Datum: the pinion axis (X 0, Y 0) and the underside of the deck's top surface (Z 0); mm.
- A bridge in a gripper frame, between two aluminium walls whose faces stand at X ±375.
- On top, a gearmotor of 16 kg: shaft 36 at the datum, four M8 at (±45, ±22). Its motor lies out over the edge, to Y -520, so its weight hangs at about Y -180. Its pinion meshes with two racks below, so sag spoils the mesh.
- On top, an air tank: two M8 at (-150, ±80).
- Below, two rack guides: M6 at (-15, -76), (25, -76), (15, 76), (-25, 76).
- Two M12 x 1 sensors look down at (-230, -50) and (230, 50).
- Cables of up to 5 mm pass down in bundles near both ends.
- Room: Y ±194, between the rail blocks; carriages pass below Z -40.
- The frame is swung and braked all day.
- 60 a year.

Sag decides the shape. A flat plate of 240 x 6 mm has I = 4,300 mm⁴. Under the gearmotor, over 750 mm, it would sink between 1 and 4.5 mm, depending on how firmly its ends are held.

Folding both long edges down makes a channel 40 mm deep with I of about 170,000 mm⁴, forty times as much. Even with free ends it sinks only 0.1 mm. The overhanging motor also twists it, with 157 N x 0.18 m = 28 N m. An open channel is soft in twist, but the welded ends keep the flanges from warping, and it tilts by less than 0.2°. At the pinion's teeth that is about 0.1 mm sideways, which their play allows. The flanges end at Z -34, 6 mm above the carriages.

The blank is cut by laser from 6 mm 5052 and folded with a 9 mm inner radius. That alloy takes the bend and welds to the walls along web and flanges. The channel is 750 mm long, to fill the gap.

The shaft gets a 46 mm hole, and two 60 mm holes near the ends pass the cables. The threads for guides and sensors are tapped after welding, when the deck has stopped moving.

The model, in build123d:

```python
"""Deck."""

import math
from functools import cache
from build123d import *

CLEAR = {3: 3.4, 4: 4.5, 5: 5.5, 6: 6.6, 8: 9, 10: 11, 12: 13.5, 16: 17.5, 20: 22}
BULKHEAD_AT = 375
FRAME_PLATE = 6
RACK_MODULE = 2
RACK_PINION = 40
RACK = 20
FORK_SWITCH = (12, 55)
DECK, DECK_BEND = (2 * BULKHEAD_AT, 240, 40), 9  # a channel, whose flanges hang down between the bulkheads: length, width and depth; its inner radius
GEARMOTOR_SCREWS, TANK_AT, TANK_SCREWS, GUIDE_SCREWS = 45, -150, 80, [(-15, -76), (25, -76)]
FLIP = Rot(180, 0, 0)


def square_of(x, y):
    return [(sx * x, sy * y) for sx in (1, -1) for sy in (1, -1)]


def on(z, points=((0, 0),), about=(0, 0), under=False):
    """Places on the face at that height, looking up, or down if under."""
    return [Pos(about[0] + x, about[1] + y, z) * (FLIP if under else Pos()) for x, y in points]


def spans(circles):
    """The straight runs of a belt laid round circles."""
    runs = []
    for (xa, ya, ra), (xb, yb, rb) in zip(circles, circles[1:] + circles[:1]):
        turn = math.atan2(yb - ya, xb - xa) - math.acos((ra - rb) / math.hypot(xb - xa, yb - ya))
        out = Vector(math.cos(turn), math.sin(turn))
        runs.append((Vector(xa, ya) + out * ra, Vector(xb, yb) + out * rb))
    return runs


def belt(circles, grow=0):
    """The face inside that belt."""
    if len(circles) == 1:
        x, y, r = circles[0]
        return Face(Wire.make_circle(r + grow, Plane((x, y, 0))))
    runs, edges = spans([(x, y, r + grow) for x, y, r in circles]), []
    for (before, last), (start, end) in zip(runs[-1:] + runs, runs):
        if (start - last).length > 1e-6:
            edges.append(Edge.make_tangent_arc(last, last - before, start))
        edges.append(Edge.make_line(start, end))
    return Face(Wire(edges))


def rounded(corners):
    """The circles of an outline given by corners (x, y, r) and eyes (x, y, r, EYE)."""
    runs, circles = spans([(c[0], c[1], c[2] if len(c) > 3 else 0) for c in corners]), []
    for k, (x, y, r, *eye) in enumerate(corners):
        a, b = (runs[k - 1][0] - runs[k - 1][1]).normalized(), (runs[k][1] - runs[k][0]).normalized()
        centre = Vector(x, y) + (a + b) * (0 if eye else r / a.cross(b).length)
        circles.append((centre.X, centre.Y, r if eye or b.cross(a).Z > 0 else -r))
    return circles


def turned(*corners):
    """A solid of revolution about Z through corners (diameter, height) or (diameter, height, chamfer)."""
    points, outline = [Vector(c[0] / 2, 0, c[1]) for c in corners], []
    for k, corner in enumerate(corners):
        sides = (points[k - 1], points[(k + 1) % len(points)])
        outline += [points[k] + (p - points[k]).normalized() * corner[2] for p in sides] if len(corner) > 2 else [points[k]]
    return Solid.revolve(Face(Wire.make_polygon(outline)), 360, Axis.Z)


def cut(tool, places=None):
    """Takes the tool out of the part that is being built, at each place."""
    with Locations(*(places or [Pos()])):
        add(tool, mode=Mode.SUBTRACT)


def hole(d, depth, above=0):
    return turned((0, above), (d, above), (d, -depth), (0, -depth))


def sized(points, d, about=(0, 0)):
    return [(about[0] + x, about[1] + y, d) for x, y in points]


PITCH_RADIUS = RACK_MODULE * RACK_PINION / 2
RACK_BACK = PITCH_RADIUS - RACK_MODULE + RACK
RACK_Y = RACK / 2 - RACK_BACK
FORK_SWITCH_AT = (-230, RACK_Y - RACK_MODULE)  # in the deck, looking down on the rack, whose end passes under it


def deck_holes():
    both = lambda points: [(way * x, way * y) for x, y in points for way in (1, -1)]
    return [(0, 0, 46), (-250, 0, 60), (270, 0, 60), *sized(square_of(GEARMOTOR_SCREWS, 22), CLEAR[8]), *sized(both(GUIDE_SCREWS), 6), *sized(both([FORK_SWITCH_AT]), FORK_SWITCH[0]),
            *sized(both([(0, TANK_SCREWS)]), CLEAR[8], (TANK_AT, 0))]


@cache
def make_deck():
    """The underside of its web lies on Z = 0."""
    (length, width, depth), t = DECK, FRAME_PLATE
    arch = lambda half, low, top, r: belt(rounded([(-half, low, 0), (half, low, 0), (half, top, r), (-half, top, r)]))
    with BuildPart() as part:
        with BuildSketch(Plane.YZ):
            add(arch(width / 2, t - depth, t, DECK_BEND + t))
            add(arch(width / 2 - t, -depth, 0, DECK_BEND), mode=Mode.SUBTRACT)
        extrude(amount=length / 2, both=True)
        for x, y, d in deck_holes():
            cut(hole(d, t), on(t, [(x, y)]))
    return part.part


result = make_deck()
```
